- The table that a camera is screwed to, on a tilting head.
- Datum: the middle of its underside; x to the rear, y along the tilt axis.
- Camera: up to 1 kg, foot up to 50 x 75 mm, 1/4-20 thread, not in the same place on every model. A hexagon screw 1/4-20 x 3/8, 13.5 mm over all, should go in from the rear with the platform mounted.
- At 45° of tilt, only 13.1 mm is free between the underside and a servo below.
- Two upright cheeks carry it, centred on y = ±32.9. Each has two tabs, 12.7 x 6.35 mm and 6.35 high, at x = ±16.95, and a pilot hole for a No. 4 screw in its edge at x = 0.
- A cable hangs under it, inside its swing, and passes close to the middle of the lower rear edge when the platform is tilted right back.
- Someone may push it sideways with 80 N.
- 1,000 a year.

The screw is 13.5 mm long and the gap 13.1, so the underside needs a channel. It is 13.5 mm wide and 1.8 deep and opens at the rear edge, which makes the gap 14.9 mm. The plate above it is 4.55 mm thick, and the screw stands 5 mm into the camera.

Three 6.5 mm holes lie along the channel, at x = -11.4, 0 and 20.6, for different cameras.

The plate is 6.35 mm ABS, so the cheeks' tabs end flush with the top. It is routed from above with its slots, holes and countersinks, then turned over for the channel. The slots are 0.1 mm larger than the tabs. The outline, 52.5 x 77.5 mm, covers the camera's foot and leaves 2.6 mm outside the slots.

The two No. 4 screws are countersunk, since the foot lies over them. The outer edges are chamfered, the lower one because it may brush the cable. The channel breaks through that edge just where the cable passes and would leave a sharp mouth there, so the mouth has the same 0.3 mm chamfer.

The part in CadQuery (millimetres):

```python
"""Platform."""

import cadquery as cq

PLATE = 6.35
TAB_W = 12.7
TAB_PLAY = 0.1  # the tabs go in by hand and carry the torque; the slots are routed to the measured sheet
WEB = 2.7  # from a tab to the edge of the plate that it passes
RELIEF_D, RELIEF_AT = 1.4, 0.45  # a drilled relief, so far from both walls, clears each corner of a tab joint
LEAD_IN = 0.3  # chamfer on the plate's outer edges and the channel's mouth
NO4_CLEAR = 3.0
FLAT_HEAD_ANGLE = 82
PLATFORM_SINK_D = 6.9
YOKE_GAP = 31.75
CHEEK_R = 23.3
CHEEK_TAB_X = CHEEK_R - TAB_W / 2
DRIVEN_GAP, IDLER_GAP = 9, 6  # side plate to cheek
PLATFORM_W, PLATFORM_R = 52.5, 2.5
CAMERA_HOLES, CAMERA_HOLE_D = (-11.4, 0, 20.6), 6.5  # 1/4 inch holes, with clearance for a 1/4-20 UNC camera screw
CHANNEL_W, CHANNEL_DEPTH = 13.5, 1.8
YOKE_IN = YOKE_GAP / 2
YOKE_OUT = YOKE_IN + PLATE
DRIVEN_Y = YOKE_OUT + DRIVEN_GAP
IDLER_Y = -YOKE_OUT - IDLER_GAP
CHEEK_PITCH = DRIVEN_Y - IDLER_Y + PLATE
PLATFORM_L = CHEEK_PITCH + PLATE + 2 * WEB


def mirrored(x, y):
    return [(i * x, j * y) for i in (-1, 1) for j in (-1, 1)]


def slot_reliefs(slots):
    corners = mirrored((TAB_W + TAB_PLAY) / 2 - RELIEF_AT, (PLATE + TAB_PLAY) / 2 - RELIEF_AT)
    return [(x + dx, y + dy) for x, y in slots for dx, dy in corners]


PLATFORM_SCREWS = [(0, j * CHEEK_PITCH / 2) for j in (-1, 1)]
PLATFORM_SLOTS = mirrored(CHEEK_TAB_X, CHEEK_PITCH / 2)

channel = (
    cq.Workplane("XY")
    .center(CAMERA_HOLES[-1], 0)
    .slot2D(2 * (CAMERA_HOLES[-1] - CAMERA_HOLES[0]) + CHANNEL_W, CHANNEL_W)
    .extrude(CHANNEL_DEPTH)
)

# a 45 degree flare chamfers the channel's mouth, where the tilt lead passes
flare = (
    cq.Workplane("YZ")
    .workplane(offset=PLATFORM_W / 2 - LEAD_IN - 1)
    .rect(CHANNEL_W - 2, 2 * (CHANNEL_DEPTH - 1))
    .workplane(offset=2)
    .rect(CHANNEL_W + 2, 2 * (CHANNEL_DEPTH + 1))
    .loft(combine=True)
)

result = (
    cq.Workplane("XY")
    .box(PLATFORM_W, PLATFORM_L, PLATE, centered=(True, True, False))
    .edges("|Z")
    .fillet(PLATFORM_R)
    .faces("|Z")
    .edges()
    .chamfer(LEAD_IN)  # the lower edge may brush the tilt lead
    .faces(">Z")
    .workplane(origin=(0, 0, PLATE))
    .pushPoints(PLATFORM_SLOTS)
    .rect(TAB_W + TAB_PLAY, PLATE + TAB_PLAY)
    .cutThruAll()
    .faces(">Z")
    .workplane(origin=(0, 0, PLATE))
    .pushPoints(slot_reliefs(PLATFORM_SLOTS))
    .hole(RELIEF_D)
    .cut(channel)
    .cut(flare)
    .faces(">Z")
    .workplane(origin=(0, 0, PLATE))
    .pushPoints([(x, 0) for x in CAMERA_HOLES])
    .hole(CAMERA_HOLE_D)
    .faces(">Z")
    .workplane(origin=(0, 0, PLATE))
    .pushPoints(PLATFORM_SCREWS)
    .cskHole(NO4_CLEAR, PLATFORM_SINK_D, FLAT_HEAD_ANGLE)
)
```
